Design the hollow shaft that carries a watch's minute hand, with the seconds arbor running through it. Heights are from the main plate's front face, positive towards the dial.

- Turns in two ruby rings with 0.82 mm holes, at -2.30 to -1.90 and -0.75 to -0.35.
- The seconds arbor inside is 0.41 mm thick and runs in the bore, which is its only bearing towards the dial.
- The hour hand's pipe outside has a 0.85 mm bore, from 0.45 to 3.75.
- The minute hand, bore 0.78 mm, is pressed on with its front at 4.25.
- A steel pinion with a 0.83 mm bore is fixed on it from -0.35 to 0.45.
- Between the rings a loose pinion, bore 0.85 mm, presses on it sideways with 1.2 N.
- A wheel is pushed on from the back end. Its sprung spokes, 0.74 mm apart, grip the shaft and slip at about 1 N mm when the hands are set.
- 50,000 a year.

The rubies and the hand leave little choice outside: 0.8 mm from end to end, 6.55 mm long. The bore has to guide the seconds arbor, and 0.5 mm gives that 0.045 mm of running play all round, a loose fit that suits a bore left as drawn, while leaving a wall of 0.15 mm.

Moulding shaft and pinion as one would save a joint, but a wall 0.15 mm thick and over forty times as long wouldn't fill. Drawn stainless steel tube comes with its bore, so it is cut to length, ground outside to run in the rubies, and brazed into the pinion, whose bore leaves 0.03 mm for the braze.

At the back end a 0.06 mm chamfer brings the outside down to 0.68 mm. It enters between the spokes and spreads them; a square edge would catch.

In this section 1 N mm of twist gives 12 MPa, and the loose pinion's push midway between the rings 11 MPa.

CAD program (FreeCAD, mm):

```python
"""Minute tube."""

import FreeCAD as App
import Part
from FreeCAD import Vector

TUBE_PLAY = 0.1
HAND_T = 0.2
MINUTE_HAND = (14.1, 5.8, 0.8, 10, 1, 0.8, 4.05, 40)
NEEDLE_D = 0.4
MINUTE_TUBE_D = MINUTE_HAND[5]
COCK_T = 0.4
CENTRE_COCK_Z = -1.9

TUBE_BACK, TUBE_LEAD_IN = CENTRE_COCK_Z - COCK_T, 0.06

base = Vector(0, 0, TUBE_BACK)
length = MINUTE_HAND[6] + HAND_T - TUBE_BACK

tube = Part.makeCylinder(MINUTE_TUBE_D / 2, length, base)
back_edges = [e for e in tube.Edges if e.BoundBox.ZMax < TUBE_BACK + 0.01]
tube = tube.makeChamfer(TUBE_LEAD_IN, back_edges)  # spreads the centre wheel's spokes
tube = tube.cut(Part.makeCylinder((NEEDLE_D + TUBE_PLAY) / 2, length, base))

result = tube
Part.show(result)
```
